The turret of a six-axis welding robot turns on the base and carries the shoulder. Datum is the first axis at the base's foot, x forward. The first reducer's flange, 250 mm across with eight M10 on 233, meets it at height 150; its body is 210 across. A bearing of 90 outside diameter sits at height 196, and a sealed 60 mm cable tube rises on the axis to 226. The first motor (pilot 110, four M8 on 145) stands at x = −105, height 222. The shoulder axis is level, at x = 150, height 500. Its reducer (body 180, flange 221, eight M10 on 201) seats 54 mm to the right, and its motor, of the same pattern, 26 mm to the left. The lower arm swings 95 mm to the right. The bracket of the 17 kg wire spool stands at height 222, on two M8 at x = −40 and 0, 105 mm to the left. Cables need free space above the tube. Shoulder torque peaks at 3,060 N m. 120 a year.

Two reducers at right angles have to stay in line under 3,060 N m, so this is one stiff piece: ductile iron, sand-cast on its side round three cores.

A round disc holds the first reducer, its gear room and the motor. A hollow column rises from the disc's front half and leans forward to a 244 mm hub at the shoulder. That leaves the space over the cable tube open. The column stays within 88 mm of the middle on the right, clear of the lower arm. At its foot it is about 130 × 175 mm, and the peak torque bends it with less than 20 MPa, so stiffness rules, not strength.

It is milled from four sides, and one pin hole is reamed from the front. The first reducer's seat, the bearing's and the tube seal's are all cut from below in one set-up, which keeps them concentric. The shoulder's reducer and motor bores are also cut from one side, in line.

CAD program (FreeCAD, mm):

```python
"""Turret."""

import math
import FreeCAD as App
import Part
from FreeCAD import Vector

PITCH = {8: 1.25, 10: 1.5}  # ISO metric coarse
STOCK = 3
DRAFT = 2
LEAD = 0.8
RIDGE, TOOLING = 5, 6.6  # stock at the parting on faces that stand square to it; holes by which large pieces are screwed to the mill's table
SLIDING = 0.02
ZERO_PIN = 5  # each arm joint has a reamed hole on both its sides; a gauge pin, or a plate with two, goes in only at the joint's zero
SHOULDER_X = 150
SHOULDER_Z = 500
SERVO_PILOT, SERVO_PCD, SERVO_SCREW = 110, 145, 8
RV1_BODY, RV1_LENGTH, RV1_Z1, RV1_PCD, RV1_SCREW = 210, 72, 50, 233, 10
RV2_BODY, RV2_LENGTH, RV2_Z1, RV2_PCD, RV2_SCREW = 180, 80, 46, 201, 10
BASE_SEAT = 100
J1_SEAL = (60, 80, 8)
J1_BEARING = (70, 90, 10)
J1_BEARING_Z = 196
TURRET_Z, TURRET_TOP, J1_MOTOR_X, J1_GEAR_Z = BASE_SEAT + RV1_Z1, 222, -105, 174
SHOULDER_D, SHOULDER_FACE, SHOULDER_MOTOR_Y = 244, -54, 26
SPOOL_FOOT = ((-40, 105), (0, 105))
CENTRE = ((0, 0),)


def circle(pcd, count, centre=(0, 0)):
    """Points on a pitch circle, half a step off the axes."""
    return [(centre[0] + pcd / 2 * math.cos(a), centre[1] + pcd / 2 * math.sin(a)) for a in (math.radians((180 + 360 * k) / count) for k in range(count))]


def facing(origin, out, x=None):
    """A face's placement: z points out of the piece."""
    z = Vector(*out)
    x = Vector(*(x or ((0, 1, 0) if out[0] else (1, 0, 0))))
    return App.Placement(Vector(*origin), App.Rotation(x, z.cross(x), z))


def boss(d, y, at):
    """A cast boss from the parting, y = 0, where it is d across, that narrows by the draft toward y. Its seam is at the bottom."""
    height = abs(y)
    cone = Part.makeCone(d / 2, d / 2 - height * math.tan(math.radians(DRAFT)), height)
    cone.Placement = facing((at[0], 0, at[1]), (0, math.copysign(1, y), 0), (0, 0, -1))
    return cone


def turned(profile):
    """A solid of revolution about z through (radius, z) points, with its seam at -x."""
    points = [Vector(-r, 0, z) for r, z in profile]
    return Part.Face(Part.makePolygon(points + points[:1])).revolve(Vector(0, 0, 0), Vector(0, 0, 1), 360)


def drill(d, depth, top=0):
    return [(0, -top), (0, -depth), (d / 2, -depth), (d / 2, -top)]


def seat(d, depth, top=0):
    """A round fit with a lead-in."""
    r = d / 2
    return [(0, -top), (0, -depth), (r, -depth), (r, -top - LEAD), (r + LEAD, -top)]


def tap_drill(d):
    return round(d - PITCH[d] + 0.01, 1)


def tap(d, depth):
    core, end = tap_drill(d) / 2, -depth - 2 * PITCH[d]
    return [(0, 0), (0, end - 0.36 * core), (core, end), (core, -depth), (d / 2, -depth), (d / 2, 0)]


def grease_way(depth):
    return [(0, 0), (0, -depth), (2.5, -depth), (2.5, -8), (3, -8), (3, 0)]


def zero_hole(depth):
    r = ZERO_PIN / 2
    return [(0, 0), (0, -depth - 0.6 * r), (r, -depth), (r, 0)]


def machine(part, setups):
    """Takes the cuts out of the part."""
    for plane, cuts in setups:
        for profile, at in cuts:
            tools = []
            for x, y in at:
                tool = turned(profile)
                tool.Placement = plane * App.Placement(Vector(x, y, 0), App.Rotation())
                tools.append(tool)
            part = part.cut(tools)
    return part


def spline(points, start, end):
    """A cubic curve through 13 points at the parameters 0 to 12, with these derivatives at its ends."""
    poles = [points[0], points[0] + start * (1 / 3), *points[1:-1], points[-1] - end * (1 / 3), points[-1]]
    for _ in range(40):
        for i in range(1, 12):
            a, c = (1 / 4 if i == 1 else 1 / 6), (1 / 4 if i == 11 else 1 / 6)
            poles[i + 1] = (points[i] - poles[i] * a - poles[i + 2] * c) * (1 / (1 - a - c))
    curve = Part.BSplineCurve()
    curve.buildFromPolesMultsKnots(poles, [4] + [1] * 11 + [4], [float(k) for k in range(13)], False, 3)
    return curve.toShape()


def section(x, y0, y1, z0, z1, n, slope):
    """The outline across X at x: y0 to y1 wide at the parting, z0 to z1 high. n: 2 an ellipse, 3 full, 6 nearly square. Both halves lean in from the parting by slope, the draft."""
    y, half, edges = (y0 + y1) / 2, (y1 - y0) / 2, []
    for high in (z1, z0):
        lean = min(slope * abs(high), 0.6 * half)
        fine = []
        for k in range(401):
            t = k * math.pi / 400
            r = abs(math.sin(t)) ** (2 / n) if 0 < k < 400 else 0
            fine.append(Vector(x, y + (half - lean * r) * math.copysign(abs(math.cos(t)) ** (2 / n), math.cos(t)), high * r))
        run = [0]
        for a, b in zip(fine, fine[1:]):
            run.append(run[-1] + (b - a).Length)
        points, i = [fine[0]], 0
        for k in range(1, 12):
            s = run[-1] * k / 12
            while run[i + 1] <= s:
                i += 1
            points.append(fine[i] + (fine[i + 1] - fine[i]) * ((s - run[i]) / (run[i + 1] - run[i])))
        points.append(fine[-1])
        ways = [Vector(0, -lean, way * high).normalize() * (run[-1] / 12) for way in (1, -1)]
        edges.append(spline(points, *ways))
    return Part.Wire(edges)


def rounded(s, depth):
    """Rows that close the end s over depth, flat with an edge of that radius."""
    x, y0, y1, z0, z1, n = s
    out = []
    for f in (0.12, 0.2, 0.3, 0.4, 0.5, 0.6, 0.7, 0.8, 0.87, 0.93, 0.97, 0.99, 1):
        edge = abs(depth) * (1 - f)
        out.append((x + depth * (1 - math.sqrt(1 - f * f)), y0 + edge, y1 - edge, z0 + edge, z1 - edge, n))
    return out


def even(rows):
    """Rows at even steps, on curves that pass through the given ones and never overshoot them: a loft through uneven sections bulges."""
    steps = [math.hypot(b[0] - a[0], max(abs(v - u) for u, v in zip(a[1:5], b[1:5]))) for a, b in zip(rows, rows[1:])]
    rates = [[(v - u) / h for u, v in zip(a, b)] for a, b, h in zip(rows, rows[1:], steps)]
    slopes = [rates[0], *([2 * p * q / (p + q) if p * q > 0 else 0 for p, q in zip(a, b)] for a, b in zip(rates, rates[1:])), rates[-1]]
    out, count = [], min(max(round(sum(steps) / 15), 20), 40)
    for i in range(count):
        s, k = i * sum(steps) / (count - 1), 0
        while k < len(steps) - 1 and s > steps[k]:
            s, k = s - steps[k], k + 1
        t, h = s / steps[k], steps[k]
        out.append([(1 + 2 * t) * (1 - t) ** 2 * a + t * (1 - t) ** 2 * h * p + t * t * (3 - 2 * t) * b + t * t * (t - 1) * h * q for a, b, p, q in zip(rows[k], rows[k + 1], slopes[k], slopes[k + 1])])
    return out


UPRIGHT = facing((0, 0, 0), (0, -1, 0), (0, 0, 1))  # lofts along z: across is -x, thickness is -y


def body(rows, edge=0, draft=1.5):
    """A smooth upright solid through rows (x, y0, y1, z0, z1, n). edge: the radius round its two ends."""
    if edge:
        rows = rounded(rows[0], edge) + rows[1:-1] + rounded(rows[-1], -edge)[::-1]
    rows = even(rows)
    near = [(rows[max(k - 1, 0)], rows[min(k + 1, len(rows) - 1)]) for k in range(len(rows))]
    steep = [min(math.hypot(1, max(abs(b[1] - a[1]), abs(b[2] - a[2])) / (b[0] - a[0])), 4) for a, b in near]
    wires = [section(*r, math.tan(math.radians(draft)) * s) for r, s in zip(rows, steep)]
    solid = Part.makeLoft(wires, True, False, False, 8)
    solid.Placement = UPRIGHT
    return solid


TURRET_DISC = [(TURRET_Z - RIDGE, -150, 160, -150, 150, 2), (175, -154, 182, -154, 154, 2.1), (200, -152, 188, -152, 152, 2.2), (TURRET_TOP + RIDGE, -135, 184, -138, 138, 2.3)]
TURRET_COLUMN = [(170, -128, -14, -70, 70, 2.4), (230, -172, -40, -88, 88, 2.6), (300, -226, -44, -72, 72, 2.8), (380, -254, -42, -50, 48, 3), (440, -252, -48, -20, 46, 3), (500, -250, -50, -16, 44, 3)]
TURRET_ROOM = [(218, -152, -58, -68, 68, 2.6), (262, -188, -54, -68, 68, 2.7), (305, -214, -55, -59, 59, 2.8), (368, -238, -55, -40, 40, 3)]
GREASE_PORTS = (((-62, -73), (-62, 73)), ((78, 0), (-78, 0)))  # inlet and outlet of the first two axes, on their motors' faces
GREASE_PAST = 3  # the first axis's ways are drilled so far past the cored face of its room
CORE_HOLE = (130, 295, 76)  # x, z, diameter
SHOULDER_OUT = facing((SHOULDER_X, SHOULDER_FACE, SHOULDER_Z), (0, -1, 0))
SHOULDER_IN = facing((SHOULDER_X, SHOULDER_MOTOR_Y, SHOULDER_Z), (0, 1, 0))
J1_BEARING_DEPTH = J1_BEARING_Z - TURRET_Z
TURRET_UNDER, TURRET_OVER = facing((0, 0, TURRET_Z), (0, 0, -1)), facing((0, 0, TURRET_TOP), (0, 0, 1))
J1_MOTOR = (J1_MOTOR_X, 0)

TURRET_TOOLING = [(TURRET_OVER, [(drill(TOOLING, TURRET_TOP - TURRET_Z + RIDGE, -RIDGE), [(x, side * y) for x, y in ((-82, 112), (56, 120)) for side in (-1, 1)])])]
TURRET_CUTS = [
    (TURRET_UNDER, [
        (drill(336, 0, -RIDGE), CENTRE),
        (seat(RV1_BODY, RV1_LENGTH - RV1_Z1 + 1), CENTRE),
        (tap(RV1_SCREW, 2.25 * RV1_SCREW), circle(RV1_PCD, 8)),
        (seat(J1_BEARING[1] + SLIDING, J1_BEARING_DEPTH + J1_BEARING[2], J1_BEARING_DEPTH), CENTRE),
        (seat(J1_SEAL[1], TURRET_TOP - TURRET_Z - 6, J1_BEARING_DEPTH + J1_BEARING[2]), CENTRE),
    ]),
    (TURRET_OVER, [
        (drill(186, 0, -RIDGE - 1), [J1_MOTOR]),
        (tap(SERVO_SCREW, 2 * SERVO_SCREW), circle(SERVO_PCD, 4, J1_MOTOR)),
        (seat(SERVO_PILOT, 7), [J1_MOTOR]),
        (drill(50, TURRET_TOP - J1_GEAR_Z + 1, 7), [J1_MOTOR]),
        (tap(8, 16), SPOOL_FOOT),
        (grease_way(TURRET_TOP - J1_GEAR_Z + GREASE_PAST), GREASE_PORTS[0]),
    ]),
    (SHOULDER_OUT, [
        (drill(SHOULDER_D + 6, 0, -STOCK), CENTRE),
        (seat(RV2_BODY, RV2_LENGTH - RV2_Z1 + 1), CENTRE),
        (tap(RV2_SCREW, 2.25 * RV2_SCREW), circle(RV2_PCD, 8)),
        (drill(SERVO_PILOT, SHOULDER_MOTOR_Y - SHOULDER_FACE + STOCK + 1, 41), CENTRE),
    ]),
    (SHOULDER_IN, [
        (drill(190, 0, -18), CENTRE),
        (tap(SERVO_SCREW, 2 * SERVO_SCREW), circle(SERVO_PCD, 4)),
        ([(0, 0), (0, -LEAD), (SERVO_PILOT / 2, -LEAD), (SERVO_PILOT / 2 + LEAD, 0)], CENTRE),
        (grease_way(40), GREASE_PORTS[1]),
    ]),
]
TURRET_ZERO = [
    (facing((0, -154, TURRET_Z + 14), (0, -1, 0)), [(zero_hole(10), CENTRE)]),
    (facing((SHOULDER_X + SHOULDER_D / 2, SHOULDER_FACE + 12, SHOULDER_Z), (1, 0, 0)), [(zero_hole(10), CENTRE)]),
]


def turret_outside():
    # Draft on the casting's top: RIDGE beyond the finished face at the parting, y = 0, and falling to both sides
    half = 160
    low = RIDGE - half * math.tan(math.radians(1.2))
    points = [(0, RIDGE), (half, low), (half, RIDGE + 1), (-half, RIDGE + 1), (-half, low), (0, RIDGE)]
    ridge = Part.Face(Part.makePolygon([Vector(-400, y, TURRET_TOP + z) for y, z in points])).extrude(Vector(800, 0, 0))
    turret = body(TURRET_DISC).cut(ridge)
    turret = turret.fuse(body(TURRET_COLUMN)).removeSplitter()
    for y in (SHOULDER_FACE - STOCK, SHOULDER_MOTOR_Y + STOCK):
        turret = turret.fuse(boss(SHOULDER_D, y, (SHOULDER_X, SHOULDER_Z)))
    return turret.removeSplitter()


def turret_cores():
    """The gear room, the column's room and the shoulder bore."""
    r, low, high = RV1_BODY / 2 - STOCK, TURRET_Z - RIDGE - 1, TURRET_TOP + RIDGE + 1
    gears = turned([(0, low), (r, low), (r, J1_GEAR_Z), (92, J1_GEAR_Z), (92, J1_BEARING_Z), (35, J1_BEARING_Z), (35, high), (0, high)])
    column = body(TURRET_ROOM, edge=12)
    core_hole = boss(CORE_HOLE[2], 85, CORE_HOLE[:2])
    bore = turned(drill(RV2_BODY - 2 * STOCK, RV2_LENGTH - RV2_Z1 + 8, -STOCK - 1))
    bore.Placement = SHOULDER_OUT
    return [gears, column, core_hole, bore]


def spool_window():
    """The faced slot, with round ends, under the spool's foot."""
    (x0, y), (x1, _) = SPOOL_FOOT
    r, z = 66 / 2, TURRET_TOP
    a, b, c, d = Vector(x0, y - r, z), Vector(x1, y - r, z), Vector(x1, y + r, z), Vector(x0, y + r, z)
    edges = [
        Part.LineSegment(a, b).toShape(),
        Part.Arc(b, Vector(x1 + r, y, z), c).toShape(),
        Part.LineSegment(c, d).toShape(),
        Part.Arc(d, Vector(x0 - r, y, z), a).toShape(),
    ]
    return Part.Face(Part.Wire(edges)).extrude(Vector(0, 0, RIDGE + 1))


turret = turret_outside()
for core in turret_cores():
    turret = turret.cut(core)
turret = turret.cut(spool_window())
turret = machine(turret, TURRET_TOOLING + TURRET_CUTS + TURRET_ZERO)

result = turret.removeSplitter()
Part.show(result)
```
